Hardened 2 mm pins carry the gears of a small servo, and three of the pin ends, held in moulded glass-filled nylon, need a seat that doesn't wear or creep. The worst end is pushed sideways with 160 N when the servo stalls, and a running gear passes 0.1 mm from the seat's face. The moulding offers 2.5 mm of depth and 4.2 mm across; the pins must go in and out by hand for repair, and 150,000 seats are used a year.

The pin alone would press on the nylon with 160 / (2 × 1.8) = 44 MPa. A bush of 3.5 mm diameter and 1.8 mm length, of which 1.6 mm sits in the nylon, brings that down to 160 / (3.5 × 1.6) = 29 MPa, and stays within the room given.

It is turned from C360 brass bar, which suits small parts in such numbers. The outside is knurled to grip the moulding.

The bore is reamed to 2.01 mm. With 0.01 mm of play the pin slides in by hand, yet adds little to the gears' backlash. The end that enters first has a 0.15 mm chamfer, and the other end has the same lead-in for the pin.

CAD program (build123d, mm):

```python
"""Pin insert. Its chamfered end lies on z = 0 and goes in first."""

import math
from build123d import *

FINE_LEAD_IN = 0.15  # chamfer outside on the end that goes in first, and in the bore's mouth at the other end
PIN_D = 2.0
INSERT_BORE = PIN_D + 0.01
INSERT_D = 3.5
INSERT_L = 1.8
ON_BASE = (Align.CENTER, Align.CENTER, Align.MIN)


def turned(*corners):
    """The half section of a round piece, from (radius, z) corners."""
    with BuildSketch(Plane.XZ) as section:
        Polygon(*corners, align=None)
    return section.sketch


def seat(d, mouth, floor, lead_in):
    """The half section of a round seat with a chamfered mouth."""
    way = math.copysign(1, floor - mouth)
    return turned((0, mouth), (d / 2 + lead_in, mouth), (d / 2, mouth + way * lead_in), (d / 2, floor), (0, floor))


with BuildPart() as insert:
    Cylinder(INSERT_D / 2, INSERT_L, align=ON_BASE)  # knurled, but drawn plain
    chamfer(insert.edges().group_by(Axis.Z)[0], FINE_LEAD_IN)
    revolve(seat(INSERT_BORE, INSERT_L, 0, FINE_LEAD_IN), mode=Mode.SUBTRACT)

result = insert.part
```
